This is the underside of a folding camera drone's body, 60,000 a year, for dry use; it stands on the ground (z = 0) and meets a frame at z 25.5, where the body is 43 mm wide and runs from y −58 to 65. Four arms turn on vertical axes at x ±39.2, y ±49, each with a ring of 10.29 mm bore at its foot, resting at z 22.35, from 36° off the cross axis through 115° (front) or 133° (rear); each brings two 0.8 mm leads of its motor and two 0.6 mm ones of its lamp, and 8 N downward at 38.3 mm from its axis in a hard landing. The shell also holds a camera on 3 mm trunnions at y 54.2, z 18, which tilts 45° down, a 33 mm wide battery that slides in from the tail to y 16 between z 5.3 and 17.3 and plugs into a connector with 12 mm ears, and a video board with holes at x ±8.5, y 32. Four screws go up through it into the frame at x ±26.1, y ±37.6, and a driver reaches the top cover's four screws through its belly, at x ±12.3, y 49 and x ±10, y −47.

The shell has to locate many things in one piece, so I mould it in ABS with 1.2 mm walls, open at the top so that most of it forms in one draw. Four hollow feet lift the belly 4 mm.

Each shoulder has a 10.1 mm spigot for the arm's ring and a 4.2 mm post through it. A screw from the frame into that post ties the fold's two plates together, so both carry the landing load. The ends of the shoulder's walls stop the arm, open and folded. A 2 mm lane leads the wires inward.

The trunnion slots open upward, so the camera drops in, and the wall behind it ends the tilt at 45°. Ribs guide the battery. Slotted posts hold the connector's ears against push and pull, and two more stand behind them for a pack that is slammed home. Slots in the floor let air through.

The model, in build123d:

```python
"""Lower shell."""

import functools
import math
from build123d import *

FOLD_X, FOLD_Y = 39.2, 49  # the fold axes
ARM_ANGLE = 36
REAR_FOLD = 133  # to the stop, where the rear pods lie against the body
FRONT_FOLD = 115  # to the stop, where the front pods lie against the rear ones
CORNERS = {"front left": (-1, 1), "front right": (1, 1), "rear left": (-1, -1), "rear right": (1, -1)}
WALL = 1.2
THIN = 1.0
DRAFT = 1.0
PLAY = 0.2
BODY_PILOT = 1.3
BODY_CLEAR = 1.9
BODY_WELL = 3.6
SMALL_PILOT = 1.1
SMALL_BOSS = 3.3
SEAM_Z = 25.5
BELLY_Z = 4
BODY_ROWS = [  # y, half width, and three columns that shape only the top cover and are not used here
    (65, 15.3, 14.3, 33.0, 33.6), (58, 17.5, 14.6, 34.8, 35.6), (51, 19.8, 14.8, 36.3, 37.2), (43, 21.4, 15.0, 37.6, 38.6),
    (30, 21.4, 15.1, 39.0, 40.1), (10, 21.3, 15.3, 40.1, 41.3), (-15, 21.3, 15.3, 40.2, 41.5), (-30, 21.4, 15.0, 39.8, 41.1),
    (-42, 20.9, 14.4, 39.0, 40.2), (-49.3, 19.2, 13.2, 38.1, 39.2), (-54.2, 16.6, 10.8, 37.0, 37.9), (-57.2, 10.5, 6.3, 35.2, 35.8),
    (-58.4, 3.5, 2.0, 33.0, 33.2)]
NOSE_Y, TAIL_Y, CHEEK_Y = BODY_ROWS[0][0], BODY_ROWS[-1][0], 40
BELLY_ROWS = [(BELLY_Z, 1.3, 56), (18, 0.4, 62.5), (SEAM_Z - 1.2, -0.12, NOSE_Y), (SEAM_Z, -0.15, NOSE_Y)]  # z, inset from the plan, y of the chin
BILGE_R = 2.5
BELLY_FLOOR = BELLY_Z + WALL
FEET, FOOT_D = [(sx * 12.5, y) for sx in (-1, 1) for y in (41, -38)], (5.0, 6.5)
COVER_SCREWS = [(sx * x, y) for sx in (-1, 1) for x, y in ((12.3, 49), (10, -47))]
DRIVER_HOLE = 4.4
CHIN_X, CHIN_OUT, CHIN_H = 12.3, 0.8, 2  # the lips beside the camera
SHOULDER_R = 7.3
SHOULDER_LEAN = 2.7
SHOULDER_L = 32
SHOULDER_Z = 20.4
GAP_Z0 = 22.2
HEEL_X, HEEL_GAP, STOP_Y = -4, 0.04, 5.4  # the open arm's heel stops on the end of the shoulder's outer wall
SHOULDER_ROOT = 21.8  # the shoulders are hollow outside this distance from the centre plane
PIVOT_D = 4.2
PIVOT_SPLIT = 28
ROOT_SCREW, ROOT_SEAT, ROOT_SPLIT = (-17.3, -1.5), 21.9, 23.2
JOURNAL = 10
SPIGOT_H = 0.7
BEARING_D, BEARING_H = 14, 0.15  # a pad on each plate leaves the arm 0.1 of end play
FENCE_R, FENCE_T, FENCE_ARC = 4.55, 0.95, (22, 138)  # keeps the leads on the post, away from the stops
LANE_X, LANE_Y, LANE_W = -8.4, 3.3, 2  # the leads' lane through the shoulder
ARM_W = 13
ARM_SEAM = 25
CAMERA_Y, CAMERA_Z = 54.2, 18
TILT_RANGE = 45
CAMERA_H = 12
CAMERA_BACK = 1.6
TRUNNION_D = 3
CHEEK_X = 7.6
CHEEK_T = 1.3
FLEX_SLOT = (8.4, 1.6)
NICHE_Y = CAMERA_Y - (CAMERA_BACK + CAMERA_H / 2) * math.sin(math.radians(TILT_RANGE))  # the wall that ends the tilt
PACK_W = 33
PACK_Y1 = 16
PACK_SEAM = 16.3
PACK_Z1 = 17.3
BAY_X, BAY_TOP = PACK_W / 2 + 0.3, PACK_Z1 + PLAY
POWER_W = 9
POWER_H = 6
POWER_EAR = 12
POWER_Z = PACK_SEAM - POWER_H
VIDEO_Y = 35
VIDEO_Z = 10
VIDEO_HOLES = [(-8.5, VIDEO_Y - 3), (8.5, VIDEO_Y - 3)]
LOW = (Align.CENTER, Align.CENTER, Align.MIN)
CUT = Mode.SUBTRACT


def rise(length, angle=DRAFT):
    return abs(length) * math.tan(math.radians(angle))


def polar(radius, angle):
    return radius * math.cos(math.radians(angle)), radius * math.sin(math.radians(angle))


def rounds(points, z0, z1, d0, d1=None, mode=Mode.ADD):
    """Bosses or holes along z at the points: d0 across at z0, d1 at z1."""
    d1 = d1 or d0
    if z1 < z0:
        z0, z1, d0, d1 = z1, z0, d1, d0
    with Locations(*[(x, y, z0) for x, y in points]):
        if d0 == d1:
            Cylinder(d0 / 2, z1 - z0, align=LOW, mode=mode)
        else:
            Cone(d0 / 2, d1 / 2, z1 - z0, align=LOW, mode=mode)


def bosses(points, root, tip, d):
    """Drafted bosses that grow from z = root to z = tip, where they are d across."""
    rounds(points, root, tip, d + 2 * rise(tip - root, 0.7), d)


def pilots(points, mouth, floor, d):
    """Cored holes for thread-forming screws, d across half-way down."""
    taper = rise(floor - mouth, 0.65)
    rounds(points, mouth, floor, d + taper, d - taper, mode=CUT)


def wedge(x0, x1, y0, y1, root, tip, draft=0.7):
    """A block that is x0..x1 by y0..y1 at z = tip and widens by its draft toward z = root."""
    grow = rise(tip - root, draft)
    ends = [Wire.make_polygon([(x0 - g, y0 - g, z), (x1 + g, y0 - g, z), (x1 + g, y1 + g, z), (x0 - g, y1 + g, z)]) for z, g in ((root, grow), (tip, 0))]
    return Solid.make_loft(ends, ruled=True) if draft else Solid.make_box(x1 - x0, y1 - y0, abs(tip - root), Plane((x0, y0, min(root, tip))))


def rib(x0, x1, y0, y1, root, tip, draft=0.7, mode=Mode.ADD):
    add(wedge(*sorted((x0, x1)), *sorted((y0, y1)), root, tip, draft), mode=mode)


def even(rows, count):
    """Rows at even steps along their first two columns, on curves that never overshoot the given rows."""
    steps = [math.hypot(b[0] - a[0], b[1] - a[1]) for a, b in zip(rows, rows[1:])]
    rates = [[(v - u) / h for u, v in zip(a, b)] for a, b, h in zip(rows, rows[1:], steps)]
    slopes = [rates[0], *([2 * p * q / (p + q) if p * q > 0 else 0 for p, q in zip(a, b)] for a, b in zip(rates, rates[1:])), rates[-1]]
    out = []
    for i in range(count):
        s, k = i * sum(steps) / (count - 1), 0
        while k < len(steps) - 1 and s > steps[k]:
            s, k = s - steps[k], k + 1
        t, h = s / steps[k], steps[k]
        out.append([(1 + 2 * t) * (1 - t) ** 2 * a + t * (1 - t) ** 2 * h * p + t * t * (3 - 2 * t) * b + t * t * (t - 1) * h * q
                    for a, b, p, q in zip(rows[k], rows[k + 1], slopes[k], slopes[k + 1])])
    return out


def body_rows(inset):
    """The body's rows with the plan drawn in by inset all round."""
    rows, out = even(BODY_ROWS, 30), []
    for k, (y, half, *rest) in enumerate(rows):
        before, after = rows[max(k - 1, 0)], rows[min(k + 1, len(rows) - 1)]
        along = Vector(after[1] - before[1], after[0] - before[0]).normalized()
        if y > 0:
            out.append((y * (1 - inset / NOSE_Y), half + inset / along.Y, *rest))
        else:
            out.append((y - inset * along.X, half + inset * along.Y, *rest))
    return out


def plan(z, inset, nose=NOSE_Y):
    """The body's outline at height z, drawn in by inset, with its nose pulled back to y = nose."""
    pull = (nose - CHEEK_Y) / (NOSE_Y - CHEEK_Y)
    side = [Vector(half, min(y, CHEEK_Y + (y - CHEEK_Y) * pull), z) for y, half, *_ in body_rows(inset)]
    points = side + [Vector(-p.X, p.Y, z) for p in reversed(side)]
    return Wire([Edge.make_spline(points, parameters=list(range(len(points)))), Edge.make_line(points[-1], points[0])])


def hull(*rows):
    """A solid through plans, each given as (z, inset) or (z, inset, nose)."""
    return Solid.make_loft([plan(*row) for row in rows], ruled=True)


def on_shoulders(front, rear=None):
    """Four copies of a shape that is drawn in the coordinates of a fold; the rear pair may have its own."""
    place = Pos(FOLD_X, FOLD_Y) * Rot(0, 0, ARM_ANGLE)
    right = front.moved(place), (rear or front).moved(place).mirror(Plane.XZ)
    return [copy for side in right for copy in (side, side.mirror(Plane.YZ))]


def at_folds(x=0, y=0):
    """The four places of a point that is given in the coordinates of a fold."""
    p = Vector(x, y).rotate(Axis.Z, ARM_ANGLE) + Vector(FOLD_X, FOLD_Y)
    return [(sx * p.X, sy * p.Y) for sx, sy in CORNERS.values()]


def shoulder(z_face, edge_r):
    """Half of a shoulder, from the seam to its flat face."""
    with BuildPart() as half:
        for z in (SEAM_Z, z_face):
            inset = rise(z - SEAM_Z)
            with BuildSketch(Plane.XY.offset(z)):
                with BuildLine():
                    x, y = polar(SHOULDER_R - inset, 90 - SHOULDER_LEAN)
                    root = y + rise(SHOULDER_L + x, SHOULDER_LEAN)
                    ThreePointArc((x, -y), (SHOULDER_R - inset, 0), (x, y))
                    Polyline((x, y), (-SHOULDER_L, root), (-SHOULDER_L, -root), (x, -y))
                make_face()
        loft(ruled=True)
        face = half.faces().sort_by(Axis.Z)[-1 if z_face > SEAM_Z else 0]
        fillet(face.edges().sort_by(Axis.X)[1:], edge_r)
    return half.part


def swing_room(z_plate, fold):
    """The room in a shoulder for the arm and its leads, from the seam to a plate. Its ends are the fold's two stops."""
    inner = lambda x: SHOULDER_R - WALL + rise(x, SHOULDER_LEAN)
    side, along = Vector(polar(ARM_W / 2, -fold - 90)), Vector(polar(1, -fold))
    stop = lambda y: tuple(side + along * ((y - side.Y) / along.Y))[:2]
    heel = HEEL_X - HEEL_GAP
    corners = [(-SHOULDER_L - 4, inner(-SHOULDER_L - 4)), (heel - 4, inner(heel - 4)), (heel - 2, STOP_Y), (heel, STOP_Y), (heel, 10), (10, 10), (10, -12),
               stop(-12), stop(-inner(-12)), (-SHOULDER_L - 4, -inner(-SHOULDER_L - 4))]
    points, ends = [Vector(c) for c in corners], []
    for z in (SEAM_Z, z_plate):
        inward = [(b - a).normalized().rotate(Axis.Z, -90) for a, b in zip(points, points[1:] + points[:1])]
        mitres = [(m + n) / (1 + m.dot(n)) for m, n in zip(inward[-1:] + inward, inward)]
        ends.append(Wire.make_polygon([p + m * rise(z - SEAM_Z, 0.6) + Vector(0, 0, z) for p, m in zip(points, mitres)]))
    return Solid.make_loft(ends, ruled=True)


@functools.cache
def shoulder_gaps(z_plate):
    """The four swing rooms, as far as they lie outside the body's wall."""
    way = math.copysign(1, z_plate - SEAM_Z)
    body = wedge(-SHOULDER_ROOT, SHOULDER_ROOT, -80, 80, SEAM_Z + 20 * way, SEAM_Z - way)
    return [room - body for room in on_shoulders(swing_room(z_plate, FRONT_FOLD), swing_room(z_plate, REAR_FOLD))]


@functools.cache
def belly(wall=0.0):
    """The lower shell's outer body, or with a wall the room in it."""
    (z0, inset0, chin0), *middle, (z1, inset1, chin1) = BELLY_ROWS
    with BuildPart() as body:
        add(hull((z0 + wall, inset0 + wall, chin0), *[(z, inset + wall, chin - wall / 5) for z, inset, chin in middle],
                 (z1 + 0.5 * bool(wall), inset1 + wall, chin1)))
        fillet(body.faces().sort_by(Axis.Z)[0].edges().filter_by(GeomType.BSPLINE), BILGE_R - wall)
    return body.part


def bay_mouth():
    return wedge(-BAY_X, BAY_X, TAIL_Y - 5, -42, SEAM_Z + 1, BELLY_FLOOR, 0.6)


def camera_notch():
    return wedge(-CHEEK_X, CHEEK_X, NICHE_Y, NOSE_Y + 5, 0, SEAM_Z + 1, 0.5)


def camera_slots():
    r = TRUNNION_D / 2 + 0.1
    with BuildPart() as slots:
        rib(-CHEEK_X - 2, CHEEK_X + 2, CAMERA_Y - r, CAMERA_Y + r, SEAM_Z + 1, CAMERA_Z)
        with Locations((0, CAMERA_Y, CAMERA_Z)):
            Cylinder(r, 2 * CHEEK_X + 4, rotation=(0, 90, 0))
        rib(-FLEX_SLOT[0] / 2, FLEX_SLOT[0] / 2, NICHE_Y - 2, NICHE_Y + 1, SEAM_Z + 1, CAMERA_Z - 2)
    return slots.part


def pivot():
    """What stands on a lower plate: pad, spigot and post, the fence round the leads, and the bank whose slot is their lane."""
    spigot_z, (start, end) = GAP_Z0 + SPIGOT_H, FENCE_ARC
    with BuildPart() as boss:
        bosses([(0, 0)], spigot_z, PIVOT_SPLIT, PIVOT_D)
        chamfer(boss.edges().group_by(Axis.Z)[-1], 0.3)
        rounds([(0, 0)], GAP_Z0, GAP_Z0 + BEARING_H, BEARING_D)
        rounds([(0, 0)], GAP_Z0, spigot_z, JOURNAL + 0.1)
        with BuildSketch(Plane.XY.offset(spigot_z)):
            SlotArc(CenterArc((0, 0), FENCE_R, start, end - start, mode=Mode.PRIVATE), FENCE_T)
        extrude(amount=ARM_SEAM - 0.1 - spigot_z, dir=(0, 0, 1))
        rib(LANE_X - 16, LANE_X, LANE_Y - LANE_W / 2 - THIN, LANE_Y + LANE_W / 2 + THIN, GAP_Z0, SEAM_Z)
    return boss.part


def lanes():
    return on_shoulders(wedge(LANE_X - 17, LANE_X + 1, LANE_Y - LANE_W / 2, LANE_Y + LANE_W / 2, SEAM_Z + 1, GAP_Z0))


with BuildPart() as shell:
    add(belly())
    add(on_shoulders(shoulder(SHOULDER_Z, 0.8)))
    rib(-CHIN_X, CHIN_X, NOSE_Y - 1, NOSE_Y + CHIN_OUT, SEAM_Z, SEAM_Z - CHIN_H, 2)
    add(shoulder_gaps(GAP_Z0), mode=CUT)
    add(on_shoulders(pivot()))
    add(belly(WALL), mode=CUT)
    add(lanes(), mode=CUT)
    add(bay_mouth(), mode=CUT)
    # Folds: the pivot screw's pilot, and the root screw
    pilots(at_folds(), PIVOT_SPLIT, GAP_Z0, BODY_PILOT)
    rounds(at_folds(*ROOT_SCREW), GAP_Z0, ROOT_SPLIT, BODY_WELL + 2 * THIN)
    rounds(at_folds(*ROOT_SCREW), SHOULDER_Z, ROOT_SEAT, BODY_WELL, mode=CUT)
    rounds(at_folds(*ROOT_SCREW), ROOT_SEAT, ROOT_SPLIT, BODY_CLEAR, mode=CUT)
    # Camera niche, with a slot in each cheek for a trunnion and one in its back for the flat cable
    with BuildPart(mode=Mode.PRIVATE) as niche:
        rib(-CHEEK_X - CHEEK_T, CHEEK_X + CHEEK_T, NICHE_Y - WALL, NOSE_Y + 2, BELLY_Z, SEAM_Z, 0.5)
        add(belly(WALL / 2), mode=Mode.INTERSECT)
    add(niche.part)
    add(camera_notch(), mode=CUT)
    add(camera_slots(), mode=CUT)
    # Battery bay: side guides, and two slotted posts that take the push and pull on its connector
    for s in (-1, 1):
        for y in (-41, -26, -8, 12):
            with BuildPart(mode=Mode.PRIVATE) as guide:
                rib(s * (BAY_X + 0.15), s * 22, y - 0.55, y + 0.55, BELLY_Z, BAY_TOP, 0.6)
                add(belly(WALL / 2), mode=Mode.INTERSECT)
            add(guide.part)
        rib(s * (POWER_W / 2 + 0.25), s * (POWER_EAR / 2 + 1.3), PACK_Y1 + 0.1, PACK_Y1 + 3.6, BELLY_FLOOR, PACK_SEAM, 0.5)
        rib(s * POWER_EAR / 2, s * (POWER_EAR / 2 + WALL), PACK_Y1 + 3, PACK_Y1 + 8, BELLY_FLOOR, PACK_SEAM - 2, 0.6)  # takes a battery that is slammed home
    rib(-POWER_EAR / 2 - 0.1, POWER_EAR / 2 + 0.1, PACK_Y1 + 1.2, PACK_Y1 + 2.4, PACK_SEAM + 1, POWER_Z - 0.3, 0.5, mode=CUT)
    # Posts of the video board, hollow feet, vents, and holes for the driver that reaches the top cover's screws
    bosses(VIDEO_HOLES, BELLY_FLOOR, VIDEO_Z, SMALL_BOSS)
    pilots(VIDEO_HOLES, VIDEO_Z, BELLY_FLOOR, SMALL_PILOT)
    rounds(FEET, 0, BELLY_Z, *FOOT_D)
    fillet(shell.edges().group_by(Axis.Z)[0], 1)
    rounds(FEET, WALL, BELLY_FLOOR, FOOT_D[0] - 2.1, FOOT_D[1] - 2.1, mode=CUT)
    rounds(COVER_SCREWS, BELLY_Z, BELLY_FLOOR + 1, DRIVER_HOLE, mode=CUT)
    with BuildSketch(Plane.XY.offset(BELLY_Z)):
        with Locations((0, VIDEO_Y)):
            with GridLocations(0, 3.2, 1, 6):
                SlotOverall(10, 1.5)
        with Locations((0, -12)):
            with GridLocations(11, 3.2, 2, 7):
                SlotOverall(8, 1.5)
    extrude(amount=WALL, mode=CUT)

result = shell.part
```
